Origin at the robot's ankle centre; y forward, z up, x sideways, in mm. This part stands on the foot's floor plate ahead of the ankle. It carries the front end of the axis on which the foot rolls, and takes the two rods that move the foot.

- Floor plate: 6 thick, top at z = -51, free for drilling from y = 20 to 60.
- Roll bearing: spherical, 19 outside and 6 wide, on the y axis with its rear face at y = 24. Its inner ring and journal reach y = 31.5.
- Rods: ball joints centred at x = ±24, y = 39.4, z = 7. Each has an M8 stud pointing inward; the collar seats 10 from the ball, and 10 of thread follows.

Each rod pushes or pulls up to 2.7 kN, and landings load the bearing with shocks. Stay behind y = 58, and at least 21 from the pitch axis, which is x. The robots need 200 a year.

Bearing and rod joints sit in one block, so most of the load that the rods put on the roll axis reaches it without crossing a bolted joint. The rest goes through the floor plate to the axis's rear end, and the torque that turns the foot goes through the four screws. With one rod pushing and the other pulling, that is 2 × 2.7 kN × 24 mm = 130 N m of roll, or about 2.8 kN on each of the two screws farthest from the edge that the block tips on; an M4 of class 8.8 has a proof load of 5.1 kN. The block is 7075-T6, anodised black. Its profile is milled from the side, then it is bored and tapped.

It is 28 mm wide, which puts both stud collars on its flanks. One M8 hole right through takes both studs, 10 mm from each side, with 8 mm left between them.

The bearing's seat is bored 18.97 mm, a 0.03 mm press, because landing shocks would work a lighter fit loose in aluminium. A 16 mm bore behind it clears the inner ring and journal, and stops 2.9 mm short of the M8 hole.

The foot spreads from y = 24 to 57. Four M4 screws come up from below, and two 4 mm dowels 23 mm apart locate it. A 16 mm cross hole low in the block saves about 16 g.

CAD program (CadQuery, mm):

```python
"""Toe post. Front roll bearing, with the horn for both ball studs."""

import math
import cadquery as cq

HIP_Z = 860
THIGH = 425
SHIN = 370
ANKLE_Z = HIP_Z - THIGH - SHIN
PITCH = {2.5: 0.45, 3: 0.5, 4: 0.7, 5: 0.8, 6: 1, 8: 1.25}
ENGAGE = {2.5: 5, 3: 6, 4: 8, 5: 9, 6: 11, 8: 13}  # most thread in a tapped hole
UNDERSIZE = 0.02
LEAD_IN = 0.5  # chamfer at the mouth of each seat
BEARINGS = {"6704": (20, 27, 4), "6802": (15, 24, 5), "6900": (10, 22, 6), "NJ203": (17, 40, 12), "GE10": (10, 19, 6)}  # rolling ones with C3 clearance
SHOCK_SEATS = {"NJ203": 0.04, "GE10": 0.03}  # R7: knee and ankle take the landings in aluminium
BEARING_SEATS = {number: (inside + 0.01, round(outside - SHOCK_SEATS.get(number, 0.01), 2), width) for number, (inside, outside, width) in BEARINGS.items()}  # k5 and M7
BALL_PROUD = 1.5
PIN = 10
LINK_DOWEL, FRAME_DOWEL = 6, 4
DOWEL_L = {PIN: 20, LINK_DOWEL: 16, FRAME_DOWEL: 10}
FRAME_PRESS = FRAME_DOWEL - UNDERSIZE
HORN = 40
HORN_ANGLE = 10
STUD_BOSS = 18
ROD_X = 24
LINK_M = 8
STUD_OFFSET = 10
TOE_POST = (24, 57)
POST_R = 13
SOLE_T, FOOT_PLATE_T = 8, 6
TOE_SCREWS = ((-7, 32), (7, 32), (-7, 49), (7, 49))
TOE_DOWELS = ((0, 29), (0, 52))


def cos(degrees):
    return math.cos(math.radians(degrees))


def sin(degrees):
    return math.sin(math.radians(degrees))


def belt(plane, *wheels):
    """The outline of a belt laid anticlockwise round wheels (u, v, r); a negative r presses on it from outside."""
    runs = []
    for (u0, v0, r0), (u1, v1, r1) in zip(wheels, wheels[1:] + wheels[:1]):
        out = math.atan2(v1 - v0, u1 - u0) - math.acos((r0 - r1) / math.hypot(u1 - u0, v1 - v0))
        nu, nv = math.cos(out), math.sin(out)
        runs.append(((u0 + nu * r0, v0 + nv * r0), (u1 + nu * r1, v1 + nv * r1)))
    outline = cq.Workplane(plane).moveTo(*runs[0][0])
    for (_, b), (c, _) in zip(runs, runs[1:] + runs[:1]):
        outline = outline.lineTo(*b)
        if math.dist(b, c) > 1e-6:
            outline = outline.tangentArcPoint(c, relative=False)
    return outline.close()


def tap_depth(m):
    """Depth of a blind tapped hole, with run-out under the longest screw."""
    return round(ENGAGE[m] + 3.2 * PITCH[m], 1)


def horn_tip():
    return HORN * cos(HORN_ANGLE), HORN * sin(HORN_ANGLE)


def foot_deck():
    return SOLE_T + FOOT_PLATE_T - ANKLE_Z


_, bearing, width = BEARING_SEATS["GE10"]
(back, front), half = TOE_POST, ROD_X - STUD_OFFSET
rear = cq.Workplane("XZ", origin=(0, back, 0))
side = cq.Workplane("YZ")
deck = cq.Workplane("XY", origin=(0, 0, foot_deck()))

post = belt(
    "YZ", (back, foot_deck(), 0), (front, foot_deck(), 0), (*horn_tip(), STUD_BOSS / 2), (back, POST_R, 0)
).extrude(half, both=True)

# bearing seat and the relief behind it
post = post.copyWorkplane(rear).circle(bearing / 2).cutBlind(-width)
post = post.faces("<Y").edges("%CIRCLE").chamfer(LEAD_IN)
post = post.copyWorkplane(rear).circle((round(bearing) - 3) / 2).cutBlind(-(width + BALL_PROUD + 1))

# ball studs and lightening hole
post = post.copyWorkplane(side).pushPoints([horn_tip()]).circle(LINK_M / 2).cutThruAll()
post = post.copyWorkplane(side).pushPoints([(39, -24)]).circle(16 / 2).cutThruAll()

# dowels and screws from the foot plate
post = post.copyWorkplane(deck).pushPoints(TOE_DOWELS).circle(FRAME_PRESS / 2).cutBlind(DOWEL_L[FRAME_DOWEL] / 2 + 0.8)
post = post.faces("<Z").edges("%CIRCLE").chamfer(LEAD_IN)
post = post.copyWorkplane(deck).pushPoints(TOE_SCREWS).circle(4 / 2).cutBlind(tap_depth(4))

result = post
```
